A robot vacuum's suction fan weighs 130 g, spins at 28,000 rpm and should touch the body only through soft parts. One such part lies under it and one on top, and a single design should serve both places. All sizes are diameters about the fan's axis. Below, the fan's flat foot of 40 mm stands over a chassis rib from 32 to 36 mm. Above, the fan's 26 mm inlet faces a 26 mm hole in a duct floor, and the joint must hold 4,000 Pa. Each gap is 1.7 mm high when the robot is closed. The air is filtered and warm. With two in each robot, 80,000 are needed a year.

The part supports, damps and seals, all in a flat gap, so a ring of soft foam is enough. Closed cells keep air from leaking through it. Cutting it from sheet with a steel-rule die needs no mould.

The sheet is 2.4 mm thick. In the 1.7 mm gap it is squeezed by 0.7 mm, or 29%, which takes up the scatter of the mouldings and holds the fan without screws that would pass on its hum at 467 Hz.

The bore is 28 mm, 1 mm clear of the inlet all round, so the foam's edge is not drawn into the air stream. The outside is 38 mm. That leaves a 5 mm wide seal above, and below it covers the chassis rib with 2 mm to spare inside and 1 mm outside.

The part in build123d (millimetres):

```python
"""Fan ring."""

from build123d import *

WALL = 2.0
FAN_INLET = 26
GASKET_T = 2.4
CUT = Mode.SUBTRACT


def disc(d, *places, bore=0):
    with BuildSketch() as s:
        with Locations(*(places or [(0, 0)])):
            Circle(d / 2)
            if bore:
                Circle(bore / 2, mode=CUT)
    return s.sketch


def level_edges(shape, z):
    return shape.edges().filter_by(lambda e: all(abs((e @ t).Z - z) < 1e-4 for t in (0, 0.4, 1)))


def coved(solid, z, radius, way=1):
    """The solid with a cove round its foot, where it stands on a level face, or hangs from one."""
    ground = Solid.extrude(Face.make_rect(800, 800, Plane.XY.offset(z)), (0, 0, -way * 2 * WALL))
    standing = solid.fuse(ground).solid()
    return standing.fillet(radius, [e for e in level_edges(standing, z) if e.length < 799]).cut(ground).solid()


def slab(sketch, z0, z1, draft=0, on=Plane.XY, root=0, tip=0):
    """The sketch extruded from z0 to z1, its sides leaning in by the draft on the way.
    root: the radius that blends it into the face that it stands on. tip: the radius round its far end."""
    way, solids = 1 if z1 > z0 else -1, []
    for face in sketch.faces():
        solid = Solid.extrude(face.moved(Pos(0, 0, z0)), (0, 0, z1 - z0))
        if draft:
            solid = solid.draft([f for f in solid.faces() if abs(f.normal_at().Z) < 0.5], Plane((0, 0, z0), z_dir=(0, 0, way)), draft)
        if tip:
            solid = solid.fillet(tip, level_edges(solid, z1))
        if root:
            solid = coved(solid, z0, root, way)
        solids.append(solid.moved(on.location))
    return Part(solids) if len(solids) > 1 else solids[0]


def rise(sketch, z0, z1, draft=0, on=Plane.XY, root=0, tip=0):
    add(slab(sketch, z0, z1, draft, on, root, tip))


sketch = disc(38, bore=FAN_INLET + 2)
thickness = GASKET_T

with BuildPart() as p:
    rise(sketch, 0, thickness)

result = p.part
```
